- The lower end of a sprung rod that holds down a tiller's rear flap.
- Datum: the pin's axis; z runs up the rod.
- Pin: a fixed sleeve, 18 mm outside and 29 mm long, between two lugs 29 mm apart. The eye turns on it.
- Rod: M12, screwed in 15 mm from z 38.
- At z 38 the eye also seats a coil spring of 22.5 mm outside diameter, and inside that a stop tube of 15 mm.
- The flap's sheet lies about 43 mm from the pin.
- Load: 3 kN along the rod, either way, when the flap hits a stop.
- Soil and water.
- 400 a year.

One piece of round bar can be eye, nut and spring seat at once. I take 28 mm S235: it stands between the lugs with 0.5 mm free at each side, and its end face is wider than the spring.

The bar is faced to 54 mm, from 16 mm below the pin to 38 above. A cross hole of 18.5 mm turns freely on the sleeve. The weakest section, beside that hole, still has 138 mm², so 3 kN gives 22 MPa.

The M12 thread is 18 mm deep, 3 more than the rod needs. Its core hole ends 5.5 mm short of the cross hole, so the thread stays closed to the dirt at the pin.

A 3 mm chamfer rounds off the lower end, which swings near the flap.

The part in OpenSCAD (millimetres):

```openscad
// Rod eye.

$fn = 96;
eps = 0.01;

PITCH = 1.75;  // M12
ROD_EYE = [28, 16, 38];
EYE_SLEEVE = [18, 2.5];

// Blind threads, each with its core hole three pitches deeper.
module tapped(d, depth) {
    core = round((d - PITCH + 0.01) * 10) / 10;
    translate([0, 0, -depth])
        cylinder(d = d, h = depth + eps);
    translate([0, 0, -depth - 3 * PITCH])
        cylinder(d = core, h = depth + 3 * PITCH + eps);
}

ROD_EYE_PROFILE = [
    [0, -ROD_EYE[1]],
    [ROD_EYE[0] / 2 - 3, -ROD_EYE[1]],
    [ROD_EYE[0] / 2, 3 - ROD_EYE[1]],
    [ROD_EYE[0] / 2, ROD_EYE[2]],
    [0, ROD_EYE[2]]
];
ROD_DEPTH = 15;

difference() {
    rotate_extrude()
        polygon(ROD_EYE_PROFILE);
    translate([0, 0, ROD_EYE[2]])
        tapped(12, ROD_DEPTH + 3);
    rotate([0, 90, 0])
        cylinder(d = EYE_SLEEVE[0] + 0.5, h = ROD_EYE[0] + 2 * eps, center = true);
}
```
